If someone presses on a front corner of our small robot, it tips and the sheet-metal deck would scrape the floor. Design the foot that touches first. There is one at each front corner, so 40 a year.

The deck's underside is the datum, 14 mm above the floor. The foot sits on an M3 screw that also clamps a post above the deck, and that clamp must stay metal to metal. It runs through a sleeve, 6 mm outside and 2 mm long, against the deck, then a washer 7 mm across and 0.5 mm thick, then a pan head 5.6 mm across and 2.4 mm high.

The robot tips about a line 22 mm inboard of the screw; the deck's corner is 30 mm outboard of that line. Leave at least 8 mm of ground clearance in normal driving. Load: 17 N, sliding.

Geometry gives the height. At 5 mm the foot hangs 9 mm above the floor. When it touches, the deck's corner has come down by at most 9 × 30 / 22 = 12.3 mm of its 14, so it stays clear.

Acetal slides well and doesn't mark floors, but it creeps under a tightened screw. So the sleeve is there to take the screw's clamp. A 1.9 mm lip with a 6.1 mm hole surrounds the sleeve, and the washer only keeps the lip from dropping off. If the lip were exactly as thick as the sleeve is long, one turned only 0.05 mm too thick would get clamped itself, so it has 0.1 mm of play. The foot can hang lower by that much, which still leaves 8.9 mm of ground clearance.

Below the lip a 7.5 mm counterbore, 3.1 mm deep, takes washer and screw head, 2.9 mm together. When the floor pushes the foot up against the deck, the 0.1 mm of play lies between lip and washer. The head therefore stays 0.1 mm inside and the plastic touches first.

The outside is 11 mm, turned from rod, with a 1 mm radius at the bottom edge so that it rides over joints.

The part in CadQuery (millimetres):

```python
"""Skid. Its bottom lies on z = 0, and its top, against the deck's underside, on z = 5."""

import cadquery as cq

SKID_D, SKID_H, SKID_ROUND = 11, 5, 1  # they keep the deck's edge off the floor when a front corner is pressed down
SLEEVE_L = 2
SKID_HOLE, SKID_BORE = 6.1, 7.5  # for the sleeve, and for the washer that keeps the skid on it
SKID_PLAY = 0.1  # the lip is thinner than the sleeve is long, so that the screw doesn't clamp it
SKID_BORE_L = SKID_H - SLEEVE_L + SKID_PLAY

skid = (
    cq.Workplane("XY")
    .circle(SKID_D / 2)
    .extrude(SKID_H)
    .faces("<Z")
    .edges()
    .fillet(SKID_ROUND)
    .faces("<Z")
    .workplane(origin=(0, 0, 0))
    .cboreHole(SKID_HOLE, SKID_BORE, SKID_BORE_L)
)

result = skid
```
